Each motor pod of a toy quadcopter has a signal lamp beside it that shines down. It needs a cover that also holds it. Datum: the motor's axis and the seam between the shells; x points outboard, sizes in mm.
- Lamp: 3 across, flange 3.8 x 1 standing on the lower shell at the seam, x 9. Its two leads, 0.5 thick and 2.54 apart, bend inboard 1.9 above the seam.
- Pod: radius 6.9 at the seam, 6.2 at 3.7 above it. A gate in its wall, 6.2 wide and 2.3 high from the seam, lets the leads in.
- Motor can: radius 3.5, behind the gate.
- Lower shell: closes from below after the cover is on. Its bore in the leg has a radius of 5.5 at the seam.
- Propeller blades pass 12.9 above the seam.
- No loose parts after a 1 m fall, and no screws or glue.
- 800,000 a year.

With no screws or glue allowed, the cover locks by the order of assembly. Two prongs, 1.05 mm thick, go through the pod's gate, one along each side, with 4.1 mm between them for the leads. Each ends in a toe that reaches 1.2 mm below the seam. When the lower shell closes, the toes stand inside its bore and cannot move outboard.

The cover is a rounded lobe of 4.1 mm radius and 3.6 mm height, cut to the pod's curve. A pocket of 4.0 mm diameter and 1.1 mm depth traps the lamp's flange against the lower shell. Behind it a channel, 2.4 mm high, gives the bent leads room and leaves a 1.2 mm roof.

I mould it in black ABS, which is stiff enough for the prongs to stay snug. Its sides lean by 2° so that it leaves the mould, and the core forms the lamp's room and the prongs.

The part in build123d (millimetres):

```python
"""Lamp cover."""

from functools import cache
from build123d import *

SEAM = 18.5  # height of the parting between canopy and lower shell
WALL = 0.95
PLAY = 0.1
POD_R, POD_H, POD_ROUND = 6.9, 3.7, 1.4
CROWN_R = 4.4
CROWN_TOP = 29
CROWN_FLARE = 0.4
CROWN_BLEND = 1.2
FLANGE_T = 1
LEG_TOP_R, LEG_KNEE_R, LEG_END_R, LEG_KNEE, LEG_END = 6.3, 4.75, 3, 7.6, 0.8  # outside of the lower shell's leg: radii at its top, knee and end, then the heights of knee and end
LOBE_X, LOBE_R = 8, 4.1
MOTOR_D = 7
MOTOR_TOP = 28
MOTOR_GRIP, MOTOR_SEAT = 0.06, 2.9  # the slotted crown's bore is this much tight, over this length
LAMP_X = 9
LAMP_FLANGE = 3.8
LAMP_FLANGE_T = 1
COVER_H = 3.6
GATE_W, GATE_H, PRONG_T, PRONG_END_R, TOE = 6.2, 2.3, 1.05, 4.05, 1.2
UP = (Align.CENTER, Align.CENTER, Align.MIN)


def flat(points, plane=Plane.XY):
    """A polygon on a plane."""
    return Face(Wire.make_polygon([plane.from_local_coords(p) for p in points]))


def turned(points):
    """The solid of revolution of a profile of radii and heights."""
    return Solid.revolve(flat(points, Plane.XZ), 360, Axis.Z)


def leg_radius(z):
    radius, height = (LEG_TOP_R, SEAM - FLANGE_T) if z > LEG_KNEE else (LEG_END_R, LEG_END)
    return LEG_KNEE_R + (radius - LEG_KNEE_R) * (z - LEG_KNEE) / (height - LEG_KNEE)


def lobe(radius, z):
    """The outline of the lobe outboard of a pod."""
    with BuildSketch(Plane.XY.offset(z)) as outline:
        with Locations((LOBE_X, 0)):
            Circle(radius)
            Rectangle(LOBE_X - 3, 2 * radius, align=(Align.MAX, Align.CENTER))
    return outline.sketch


@cache
def pod_head(inset):
    """The top of a pod with the crown that grips the motor: its outside (inset 0) or a surface inside it."""
    bore, shoulder = (MOTOR_D - MOTOR_GRIP) / 2, SEAM + POD_H - inset
    rim = [(0, SEAM - 1), (POD_R + 0.2 - inset, SEAM - 1), (POD_R - 0.2 * (POD_H - inset) - inset, shoulder)]
    crown = [(bore + 0.2, shoulder), (bore, MOTOR_TOP - MOTOR_SEAT), (bore, MOTOR_TOP), (0, MOTOR_TOP)] if inset else [(CROWN_R + 0.15 + CROWN_FLARE, shoulder), (CROWN_R + 0.13, shoulder + 2 * CROWN_FLARE), (CROWN_R, CROWN_TOP), (0, CROWN_TOP)]
    with BuildPart() as head:
        with BuildSketch(Plane.XZ):
            Polygon(*rim, *crown, align=None)
            fillet(vertices().filter_by(lambda v: abs(v.Y - shoulder) < 0.01).sort_by(Axis.X)[-1], POD_ROUND - inset)
            if not inset:
                fillet(vertices().group_by(Axis.Y)[-1].sort_by(Axis.X)[-1], 0.7)
                fillet(vertices().filter_by(lambda v: abs(v.Y - shoulder - 2 * CROWN_FLARE) < 0.01), CROWN_BLEND)
        revolve()
    return head.part.solid()


@cache
def make_lamp_cover():
    outline, bore, tunnel = lobe(LOBE_R, SEAM), leg_radius(SEAM) - WALL - PLAY, GATE_W - 2 * PRONG_T
    with BuildPart() as prongs:  # snug in the gate; the lower shell closes over the toes and locks them
        add(turned([(PRONG_END_R, SEAM - TOE), (bore - 0.3, SEAM - TOE), (bore, SEAM), (LOBE_X, SEAM), (LOBE_X, SEAM + GATE_H), (PRONG_END_R, SEAM + GATE_H)]))
        Box(LOBE_X, GATE_W, 2 * CROWN_TOP, align=(Align.MIN, Align.CENTER, Align.CENTER), mode=Mode.INTERSECT)
    with BuildPart() as cover:
        extrude(outline, COVER_H, taper=2)
        fillet(cover.edges().group_by(Axis.Z)[-1], 0.8)
        add(Pos(PLAY, 0) * pod_head(0), mode=Mode.SUBTRACT)
        Cylinder(POD_R - 0.3, CROWN_TOP, align=UP, mode=Mode.SUBTRACT)
        add(prongs.part)
        with Locations((LAMP_X, 0, SEAM)):  # the step that keeps the lamp's flange down, and room for its leads and their joints
            Cylinder(LAMP_FLANGE / 2 + PLAY, LAMP_FLANGE_T + PLAY, align=UP, mode=Mode.SUBTRACT)
        with Locations((LAMP_X + 0.45, 0, SEAM)):
            Box(LAMP_X, LAMP_FLANGE - 0.4, GATE_H + PLAY, align=(Align.MAX, Align.CENTER, Align.MIN), mode=Mode.SUBTRACT)
        with Locations((LAMP_X - LAMP_FLANGE / 2, 0, SEAM + GATE_H + PLAY)):
            Box(LAMP_X, tunnel, SEAM, align=(Align.MAX, Align.CENTER, Align.MAX), mode=Mode.SUBTRACT)
    return cover.part


result = make_lamp_cover()
```
